On top of a servo motor, the power leads turn forward into a receptacle. Design the box that holds it, sealed to IP65 and earthed through its screws, at up to 110 °C.

Datum: the foot plane at the lead hole's axis, y toward the drive end, z up. The plate below spans x ±40 and y −44 to 27, has a 24 mm lead hole, a window for the earth lead at x −23.5 to −13.5, y −9 to 8, and M4 threads at x ±29.2, y 21 and −35. A flat gasket lies between.

The receptacle faces forward. Its flange is 50.8 mm square with holes on a 39.7 mm square for M3 screws; its barrel is 41.3 mm and its insert reaches 18 mm back. Crimped contacts, all within 15.3 mm of its axis, are pushed in straight from behind, so that side needs an opening that can be closed by a flat lid on M3 screws. Nothing may stand higher than z 75. Quantity: 1,500 a year.

A hollow box with one open side suits a gravity die: the core draws out through the foot. A356 is cast with 1.5° of draft inside and 1° outside, which leaves side walls of 3.8 to 4.2 mm. Foot, front and back are milled for their gaskets.

The receptacle's flange sets the size. Its axis stands at z 27.5, so the flange clears the foot plane by 2.1 mm, and the box is 53 mm high and 51 mm wide. The front face lies at y 33, ahead of the foot, with a 41.5 mm hole.

Opposite, a 32 mm hole passes every contact, since the outermost reaches 15.3 mm from the axis.

The end walls are thicker than the sides because they hold blind M3 threads. The front holes go 8.6 mm deep including the drill point, in at least 11 mm of metal; the back ones 7.6 mm in 9.4 mm or more. Neither opens a path for water.

CAD program (CadQuery, mm):

```python
"""Connector box."""

import math
import cadquery as cq

STOCK = 1.5  # left on castings where they are machined
DRAFT = 1.5
PITCH = {2.5: 0.45, 3: 0.5, 4: 0.7, 5: 0.8, 6: 1, 10: 1.5}
CORE_DRILL = {2.5: 2.05, 3: 2.5, 4: 3.3, 5: 4.2, 6: 5, 10: 8.5}
CLEARANCE = {2.5: 2.9, 3: 3.4, 4: 4.5, 5: 5.5, 6: 6.6}
FOOT_W, FOOT_Y, FOOT_T, FOOT_SPOT_D = 67, (-40, 26), 7, 7.6
FOOT_SCREWS = [(x, y) for x in (-29.2, 29.2) for y in (21, -35)]
BOX_W, BOX_Y, BOX_H, BOX_ROUND = 51, (-19, 33), 53, 3.5
ROOM_W, ROOM_Y, ROOM_H = 42, (-10, 22), 49
LID_HOLE_D = 32
LID_TAP = 6
LID_SCREWS = [(x, y) for x in (-16, 16) for y in (-14, 14)]
LID_FACE_FROM = FOOT_T + 1
POWER_UP, POWER_HOLE_D, POWER_TAP = 27.5, 41.5, 7
POWER_SPAN = 39.7

BOX_FRONT = cq.Plane((0, BOX_Y[1], POWER_UP), (-1, 0, 0), (0, 1, 0))  # its x points to the box's -x, its y up
BOX_BACK = cq.Plane((0, BOX_Y[0], POWER_UP), (1, 0, 0), (0, -1, 0))


def square(span):
    return [(x * span / 2, y * span / 2) for x, y in ((1, 1), (-1, 1), (-1, -1), (1, -1))]


def point_depth(d):
    return d / 2 / math.tan(math.radians(59))


def drill_depth(size, thread):
    return thread + 1.7 * PITCH[size]


def tapped(size, thread):
    """A blind tapped hole along -z."""
    core, depth = CORE_DRILL[size], drill_depth(size, thread)
    tip = -depth - point_depth(core)
    return (
        cq.Workplane("XZ")
        .polyline([
            (0, 2), (size / 2, 2), (size / 2, -thread), (core / 2, -thread),
            (core / 2, -depth), (0.01, tip), (0, tip),
        ])
        .close()
        .revolve(360, (0, 0, 0), (0, 1, 0))
        .val()
    )


def tapped_holes(plane, points, size, thread):
    hole = tapped(size, thread)
    return cq.Workplane(plane).pushPoints(points).eachpoint(lambda loc: hole.moved(loc), True)


def cored(width, ys, radius, depth, draft):
    """A drafted body along +z: a boss, or the steel that forms a pocket."""
    oblong = cq.Sketch().rect(width, ys[1] - ys[0]).vertices().fillet(radius)
    return (
        cq.Workplane("XY", origin=(0, (ys[0] + ys[1]) / 2, -STOCK))
        .placeSketch(oblong)
        .extrude(depth, taper=draft)
    )


def box_casting():
    body = (
        cored(BOX_W, (BOX_Y[0] - STOCK - 0.5, BOX_Y[1] + STOCK + BOX_ROUND), BOX_ROUND + 1.5, BOX_H + STOCK, 1)
        .faces(">Z").edges().fillet(BOX_ROUND)
    )
    foot = cored(FOOT_W, FOOT_Y, 3, FOOT_T + STOCK + 0.5, DRAFT)
    room = cored(ROOM_W + 1.5, ROOM_Y, 4, ROOM_H + STOCK, DRAFT).faces(">Z").edges().fillet(2)
    # the edges where the box stands on the foot
    seam = cq.selectors.BoxSelector(
        (-BOX_W / 2 - 0.1, BOX_Y[0] - STOCK - 1, FOOT_T),
        (BOX_W / 2 + 0.1, FOOT_Y[1], FOOT_T + 1),
    )
    return body.union(foot).edges(seam).fillet(1.5).cut(room)


box = box_casting().cut(cq.Workplane("XY").rect(100, 100).extrude(-5))

box = (
    box.copyWorkplane(cq.Workplane("XY", origin=(0, 0, FOOT_T + 2)))
    .pushPoints(FOOT_SCREWS)
    .cboreHole(CLEARANCE[4], FOOT_SPOT_D, 2)
)

box = (
    box.cut(cq.Workplane(BOX_FRONT).rect(70, 70).extrude(10))
    .cut(cq.Workplane(BOX_FRONT).circle(POWER_HOLE_D / 2).extrude(-(BOX_Y[1] - ROOM_Y[1] + 5)))
    .cut(tapped_holes(BOX_FRONT, square(POWER_SPAN), 3, POWER_TAP))
)

box = (
    box.cut(
        cq.Workplane(BOX_BACK)
        .center(0, LID_FACE_FROM - POWER_UP)
        .rect(70, 70, centered=(True, False))
        .extrude(5)
    )
    .cut(cq.Workplane(BOX_BACK).circle(LID_HOLE_D / 2).extrude(-(ROOM_Y[0] - BOX_Y[0] + 3)))
    .cut(tapped_holes(BOX_BACK, LID_SCREWS, 3, LID_TAP))
)

result = box
```
